Two plastic jaws on a dispenser's slide hold a syringe plunger by its head. This part squeezes them together, and swings away to load. In mm: x forward from the housing seam, z up from the foot.
- Hinge: 2 mm pins at x −5, z 41, one at each side of the 13.2 wide jaw block. Their heads start at y ±8.5.
- Cams on the jaws, z 18 to 23, measure 14.3 over both from x −12 to −4, and slope down to 12.6 at x 0.5.
- Squeeze: about 40 N a side.
- Shut stop: lugs at x −11.1, 17.2 wide.
- Open stop, at 50°: housing shoulders facing down at z 36.1, beyond y ±4.3.
- Round pads at x 0.5, z 29, 13.9 over both, must make it click at both ends.
- A finger lever is fixed to its front by two 2.4 studs, z 16.8 and 24.3.
- Housing wall at x 6.
- Yearly: 20,000.

Squeezing, hinging and clicking all need the same thing, two springy legs joined by a web. So the clamp is one U, stamped and bent from 0.8 mm hard 301 strip.

It is 15 mm wide outside and 13.4 mm inside. The cams measure 14.3 mm, so shutting spreads each leg by up to 0.45 mm, less what the jaws give. I estimate 40 N a side, to be tested. The legs' rear ends flare out by 20°, so they ride up the cams instead of digging in.

Arms 4.7 mm wide rise to the pins, with 2.2 mm holes. About 1 mm of room under the pins' heads lets the arms move out with the legs.

Behind the arms the legs reach up to z 31.5, where the flares pass the pads and click open. The sloping edges in front of the arms catch the pads when shut. Open, these same edges lie flat under the housing's shoulders.

The model, in FreeCAD:

```python
"""Clamp."""

from math import cos, radians, sin, tan

import FreeCAD as App
import Part
from FreeCAD import Vector

WIDTH = 33
HALF = WIDTH / 2
SHOULDER_Z = 36
BEND_R = 4  # an inside bend radius is so many thicknesses
BLOCK_TOP = 47.5
CLAMP_T, CLAMP_W, CLAMP_X, CLAMP_Z, CLAMP_TOP, CLAMP_BACK = 0.8, 15, 5.4, 13.6, 27, -11
CLAMP_PIN, CLAMP_ARM, CLAMP_SWING = (-5, 41), 4.7, 50
FLARE_X, FLARE = -8.9, 20  # the legs' ends are bent out, and slide on to the cams
LEG_Y, WEB_X = (CLAMP_W - CLAMP_T) / 2, CLAMP_X - CLAMP_T / 2
DROP, SIN_OPEN, COS_OPEN = CLAMP_PIN[1] - SHOULDER_Z - 0.1, sin(radians(CLAMP_SWING)), cos(radians(CLAMP_SWING))
GUSSET = [(CLAMP_PIN[0] + CLAMP_ARM / 2, CLAMP_PIN[1] - (DROP + CLAMP_ARM / 2 * SIN_OPEN) / COS_OPEN),
          (CLAMP_PIN[0] + ((CLAMP_PIN[1] - CLAMP_TOP) * COS_OPEN - DROP) / SIN_OPEN, CLAMP_TOP)]  # open, this edge lies flat on the cover's shoulder
CLAMP_HOLE_D = 2.2
LEG_TOP = 31.5  # behind the arms the legs' flared ends reach up to the pads
STUDS_Z, STUD_D = (16.8, 24.3), 2.4


def fillet_polyline(corners):
    """The edges of a polyline in x and y; each corner is (x, y, radius)."""
    points = [Vector(x, y, 0) for x, y, r in corners]
    edges, start = [], points[0]
    for i in range(1, len(points) - 1):
        point, r = points[i], corners[i][2]
        if r == 0:
            edges.append(Part.LineSegment(start, point).toShape())
            start = point
            continue
        a = (points[i - 1] - point).normalize()
        b = (points[i + 1] - point).normalize()
        half = a.getAngle(b) / 2
        first, last = point + a * (r / tan(half)), point + b * (r / tan(half))
        middle = point + (a + b).normalize() * (r / sin(half) - r)
        edges.append(Part.LineSegment(start, first).toShape())
        edges.append(Part.Arc(first, middle, last).toShape())
        start = last
    edges.append(Part.LineSegment(start, points[-1]).toShape())
    return edges


def strip_side(d):
    """Corners of the bent strip's surface, d outside its middle."""
    flare, radius = radians(FLARE), (BEND_R + 0.5) * CLAMP_T
    leg = [(CLAMP_BACK + d * sin(flare), LEG_Y + (FLARE_X - CLAMP_BACK) * tan(flare) + d * cos(flare), 0),
           (FLARE_X + d * tan(flare / 2), LEG_Y + d, radius - d),
           (WEB_X + d, LEG_Y + d, radius + d)]
    return leg + [(x, -y, r) for x, y, r in reversed(leg)]


# the bent strip, seen from above
outer, inner = strip_side(CLAMP_T / 2), strip_side(-CLAMP_T / 2)
outline = Part.Wire(fillet_polyline(outer + inner[::-1] + outer[:1]))
strip = Part.Face(outline).extrude(Vector(0, 0, BLOCK_TOP))

# its outline from the side
arm = CLAMP_PIN[0] - CLAMP_ARM / 2
edges = fillet_polyline([
    (arm, CLAMP_PIN[1], 0),
    (arm, LEG_TOP, CLAMP_T),
    (CLAMP_BACK - 1, LEG_TOP, 0),
    (CLAMP_BACK - 1, CLAMP_Z, 0),
    (CLAMP_X + 1, CLAMP_Z, 0),
    (CLAMP_X + 1, CLAMP_TOP, 0),
    (*GUSSET[1], CLAMP_T),
    (*GUSSET[0], CLAMP_T),
    (GUSSET[0][0], CLAMP_PIN[1], 0),
])
edges.append(Part.Arc(Vector(GUSSET[0][0], CLAMP_PIN[1], 0),
                      Vector(CLAMP_PIN[0], CLAMP_PIN[1] + CLAMP_ARM / 2, 0),
                      Vector(arm, CLAMP_PIN[1], 0)).toShape())
side = Part.Face(Part.Wire(edges))
side.Placement = App.Placement(Vector(0, -HALF, 0), App.Rotation(Vector(1, 0, 0), 90))
clamp = strip.common(side.extrude(Vector(0, WIDTH, 0)))

holes = [Part.makeCylinder(CLAMP_HOLE_D / 2, WIDTH, Vector(CLAMP_PIN[0], -HALF, CLAMP_PIN[1]), Vector(0, 1, 0))]
for z in STUDS_Z:
    holes.append(Part.makeCylinder(STUD_D / 2 + 0.05, CLAMP_T, Vector(CLAMP_X - CLAMP_T, 0, z), Vector(1, 0, 0)))
clamp = clamp.cut(holes)

result = clamp
Part.show(result)
```
